A small servo's lead leaves through the joint between two aluminium case parts. This part protects the wires from the metal edges and keeps a tug on the lead away from the solder joints.

- Opening: 5.4 mm wide and 2.6 mm high, centred on the joint, through a wall 0.8 mm thick. Each case part has half of it, and screws draw them together.
- Lead: three wires, each 1.2 mm across, side by side in the plane of the joint.
- Inside the wall there is room 9.4 mm wide.
- The lead is threaded through before it is soldered.
- Some gear grease, warm case, indoors; no water sealing.
- 3,000 a year.

The case closes on this part like a clamp, so I let the screws do the gripping. The grommet is 3 mm high in a 2.6 mm opening. The 0.4 mm of squeeze presses the rubber onto the wires and holds them against a tug. How hard a pull it withstands is to be tested.

In plan it is an H. The neck fills the opening, 5.4 mm wide and 0.8 mm long, and a flange 1 mm thick lies on each side of the wall. The flanges are 7.4 mm wide, 1 mm more than the opening at each side, so the grommet can't be pulled through either way.

The hole is a flat slot, 3.6 × 1.2 mm, the size of the three wires side by side.

Nitrile rubber withstands the grease. The shape is moulded in a tool that parts at mid height, with a side core for the slot.

The model, in CadQuery:

```python
"""Grommet."""

import cadquery as cq

NOTCH_W = 5.4
WALL = 0.8
WIRE_D = 1.2
GROMMET_W, GROMMET_FLANGE_T, GROMMET_R = 7.4, 1, 0.3
GROMMET_H = 3  # the case parts squeeze it into the notch, so that it grips the lead


def grommet_body():
    """Two flanges and the neck between them, which lies in the case wall."""
    flanges = (
        cq.Workplane("XY")
        .rarray(WALL + GROMMET_FLANGE_T, 1, 2, 1)
        .rect(GROMMET_FLANGE_T, GROMMET_W)
        .extrude(GROMMET_H / 2, both=True)
        .edges("|Z")
        .fillet(GROMMET_R)
    )
    return cq.Workplane("XY").box(2 * WALL, NOTCH_W, GROMMET_H).union(flanges)


wire_slot = (
    cq.Workplane("YZ")
    .slot2D(3 * WIRE_D, WIRE_D)
    .extrude(WALL + GROMMET_FLANGE_T, both=True)
)

result = grommet_body().cut(wire_slot)
```
